- Contact between an 18 V slide-on battery and a power tool. Three alike per tool, 600,000 a year.
- A moulded nylon plate, 3.8 mm thick at this place, holds it upright. Datum: the plate's underside.
- Below the plate, the pack's spring contacts slide on from the front and grip a blade 1 mm thick. There are 10 mm of height down to the underside of the battery rails.
- Above the plate, a wire of up to 2.4 mm over its insulation is soldered on.
- Current: up to 25 A.
- The pack is pushed on and pulled off many times a day, in damp and dust, and must not work the blade loose.

The pack's contacts fix the thickness at 1 mm. I stamp the blade from brass C260, which conducts well and solders easily, tumble off the burrs, and plate it with nickel against damp and rubbing.

Below the plate it is 16 mm long and 8.2 mm deep, which leaves 1.8 mm to the rails' underside. All corners are rounded, and one lower corner is cut off at 45 degrees.

It narrows to 8 mm inside the plate, 1 mm above the underside. These shoulders keep it from being pushed up. A 2 mm hole lies wholly within the plate's thickness, so nylon flows through it and locks the blade both ways.

The tag stands 7 mm above the plate, with a second 2 mm hole for the wire. Beside a hole, 6 mm² of brass is left: 25/6 = 4.2 A/mm².

The part in CadQuery (millimetres):

```python
"""Blade. y points up and x to the front; the plate's underside lies at y = -1.8."""

import cadquery as cq

BLADE_SHEET = 1
BLADE, BLADE_HOLES, BLADE_HOLE = [(-4, 9), (-4, -0.8), (-8, -0.8), (-8, -10), (6, -10), (8, -8), (8, -0.8), (4, -0.8), (4, 9)], [(0, 0.1), (0, 6)], 2


blade = (
    cq.Workplane("XY")
    .polyline(BLADE)
    .close()
    .extrude(BLADE_SHEET)
    .edges("|Z")
    .fillet(0.6)
    .faces(">Z")
    .workplane(origin=(0, 0, 0))
    .pushPoints(BLADE_HOLES)
    .hole(BLADE_HOLE)
)

result = blade
```
